Please design the protective earth contact of a plug-in tap-off box. The box goes onto live busbar trunking, so earth must connect at least 3 mm of travel before the live poles and leave after them.

Take heights from the underside of the box floor and lengths from the contact's centre. The earth bar is 4 mm thick with a rounded top edge at -23.5 mm, reached through a slot 22 x 9 mm. The live contacts touch their bars, which lie at the same height, at -29. Press on each face of the earth bar with about 6 N.

The contact stands on a plastic ledge at 3.5, over a window of 12.4 x 9 mm, in a pocket 20.8 long, 10.2 wide and 22.6 high. A 2.5 mm² copper lead joins it at one end, through a slot 2 mm wide that lies 3.8 mm off centre, reaches 21 mm from the centre and is open up to height 16. The circuit is protected at 16 A. Annual quantity: 4,000.

Earth comes first here by length alone: the leaves touch their bar at -33 mm, 4 mm lower than the live contacts. That leaves 1 mm over the required lead for a box that goes on slightly tilted.

I stamp the contact from 1 mm phosphor bronze and silver it. A channel 20 mm long and 8.6 wide spans the window and rests on the ledge at both ends. Two leaves, 12 mm wide, hang from it through the window and lean in to grip both faces of the bar. From root to touch they are 36.5 mm long, so 6 N bends each by 6 x 36.5³ / (3 x 110,000 x 1) = 0.9 mm, at 6 x 36.5 / 2 = 110 MPa. Their tips flare to 7.1 mm, which passes the 9 mm slot with almost 1 mm to spare on each side.

The program draws the leaves free, with a gap of 4 - 2 x 0.9 = 2.2 mm where they touch, so that the bar bends each by its 0.9 mm. Leaves 4 mm apart, the bar's own thickness, would press with 0 N instead of 6 N. Between the tips the mouth is 5.3 mm wide, and the bar's rounded edge leads it in.

One side of the channel runs on as a tab, 10 x 6 mm, through the 2 mm slot. The lead is welded to it, so no screw can work loose here. Bronze conducts only about a seventh as well as copper, but at 6 mm² the tab has 2.4 times the lead's section, so a fault current heats it only 7 / 2.4² = 1.2 times as fast as the lead.

CAD program (CadQuery, mm):

```python
"""Earth jaw."""

from math import atan, cos, radians, tan
import cadquery as cq

SIDES = (-1, 1)
BAR_T = 4
BOX_Z = 36
BASE_Z = 3.5
LEAF_W = 12
LEAF_T = 1
LEAF_R = 2
LEAF_Y = 3.8
LEAF_BEND = 0.9  # the bar bends each leaf by this much, for 6 N
JAW_L = 20
JAW_TOP = 26
TAB_Z = 12
TAB_L = 10
JAW_TIP = 3.1  # the free flares pass the outlet's slot and open wider than the bar


def strip(workplane, points, t, r):
    """The section of a bent sheet along its middle line, with the inside radius r."""
    points, normal = [cq.Vector(p) for p in points], cq.Vector(0, 0, t / 2)
    start = points[0] - (points[1] - points[0]).normalized().cross(normal)
    section = workplane.moveTo(start.x, start.y)
    for line in (points, points[::-1]):  # out along one face, back along the other
        ways = [(b - a).normalized() for a, b in zip(line, line[1:])]
        first = line[0] + ways[0].cross(normal)
        section = section.lineTo(first.x, first.y)
        for corner, a, b in zip(line[1:], ways, ways[1:]):
            setback = (r + t / 2) * (a - b).Length / (a + b).Length
            flat = corner - a * setback + a.cross(normal)
            bend = corner + b * setback + b.cross(normal)
            section = section.lineTo(flat.x, flat.y).tangentArcPoint((bend.x, bend.y), relative=False)
        last = line[-1] + ways[-1].cross(normal)
        section = section.lineTo(last.x, last.y)
    return section.close()


def leaf_line(side, root, touch, gap, tip):
    """A free leaf that leans in from its root to where it will touch a blade, half the gap off centre, with a flared lead-in."""
    way = 1 if touch > root else -1
    kink, crown, flare = root + 4 * way, (gap + LEAF_T) / 2, radians(30)
    lean = atan((LEAF_Y - crown) / abs(touch - kink))
    y = crown - (LEAF_R + LEAF_T / 2) * (cos((flare - lean) / 2) / cos((flare + lean) / 2) - 1)
    return [(LEAF_Y * side, root), (LEAF_Y * side, kink), (y * side, touch), (tip * side, touch + (tip - y) / tan(flare) * way)]


ON_EARTH_BAR = (BASE_Z, 3 - BOX_Z, BAR_T - 2 * LEAF_BEND, JAW_TIP)  # 4 ahead of the live jaws

back, front = (LEAF_T - JAW_L) / 2, JAW_L / 2
channel = [(front, -LEAF_Y), (back, -LEAF_Y), (back, LEAF_Y), (front, LEAF_Y)]
part = strip(cq.Workplane("XY", origin=(0, 0, BASE_Z)), channel, LEAF_T, LEAF_R).extrude(JAW_TOP - BASE_Z)
for side in SIDES:
    leaf = strip(cq.Workplane("YZ"), leaf_line(side, *ON_EARTH_BAR), LEAF_T, LEAF_R)
    part = part.union(leaf.extrude(LEAF_W / 2, both=True))
tab = cq.Workplane("XY").box(TAB_L, LEAF_T, 6).translate((front + TAB_L / 2, -LEAF_Y, TAB_Z))

result = part.union(tab)
```
